The rear of a robot's base is closed by a steel connector plate, 380 × 270 × 3 mm with 10 mm corner radii. Seal it against dust and splashed water; grease may touch the seal too.

From the plate's centre:
- the opening in the cast box behind is 330 × 220, with 12 mm corner radii, and connectors and wiring pass through it;
- ten M6 screws hold the plate: at x ±60 and ±178 with y ±123, and at x ±178 with y 0.

The plate comes off for service and goes back on the same seal. It is thin, so it must not need much force. Temperature 0 to 40 °C. 300 a year.

A flat frame between plate and box seals the whole rim and needs no groove in the casting. NBR stands grease as well as water.

The frame follows the plate outside and the opening inside, so it is 25 mm wide all round. The screw holes are 12 across, to take a washer each, and their middles are 12 from the outer edge. That leaves 6 mm of sponge outside them and 7 inside, enough that water has no short way past a screw.

It is 2 mm thick. In solid rubber of about 4 MPa stiffness that could spread freely, a squeeze of 0.3, or 15 per cent, would take 0.6 MPa on 30,000 mm², or 18 kN: 1.8 kN for each screw. But friction on its faces would hold so flat a frame and make it about 50 times as stiff: that asks for some 90 kN for each screw, and an M6 gives 17 at most. The thin plate would bow off it between the screws.

So the frame is soft closed-cell NBR sponge, and a plain M6 washer, 12 × 1.6, lies in each screw hole as a stop. That squeezes it by 0.4, or 20 per cent, at about 0.05 MPa on 29,000 mm²: 1.45 kN in all, or 145 N for each screw. Under that the plate bows by only about 0.1, so 0.3 of squeeze is left between the screws. The ten washers are fitted with the frame.

At 300 a year a punching die would not pay, so it is cut from sheet by a plotter's knife. A laser won't do: NBR sponge is often blended with PVC, which gives off hydrogen chloride when it burns.

The part in build123d (millimetres):

```python
"""Gasket."""

from build123d import *

def grid(us, vs):
    return [(u, v) for u in us for v in vs]


METRIC = {3: (0.5, 3.4, 5.5, 2.5), 4: (0.7, 4.5, 7, 3), 5: (0.8, 5.5, 8.5, 4), 6: (1, 6.6, 10, 5), 8: (1.25, 9, 13, 6), 10: (1.5, 11, 16, 8),
          12: (1.75, 13.5, 18, 10), 16: (2, 17.5, 24, 14), 20: (2.5, 22, 30, 17), 24: (3, 26, 36, 19)}
PANEL = (380, 270)
GASKET_THICK = 2  # of soft closed-cell NBR sponge
STOP_WASHER = 12  # outside diameter of the plain M6 washer in each screw hole; 1.6 thick, it stops the squeeze
PANEL_WINDOW = (330, 220)
PANEL_SCREWS = [p for p in grid((-178, -60, 60, 178), (-123, 0, 123)) if p[1] or abs(p[0]) > PANEL_WINDOW[0] / 2]


def panel_outline(hole=METRIC[6][1]):
    with BuildSketch() as face:
        RectangleRounded(*PANEL, 10)
        with Locations(PANEL_SCREWS):
            Circle(hole / 2, mode=Mode.SUBTRACT)
    return face.sketch


with BuildPart() as gasket:
    with BuildSketch():
        add(panel_outline(STOP_WASHER))
        RectangleRounded(*PANEL_WINDOW, 12, mode=Mode.SUBTRACT)
    extrude(amount=GASKET_THICK)

result = gasket.part
```
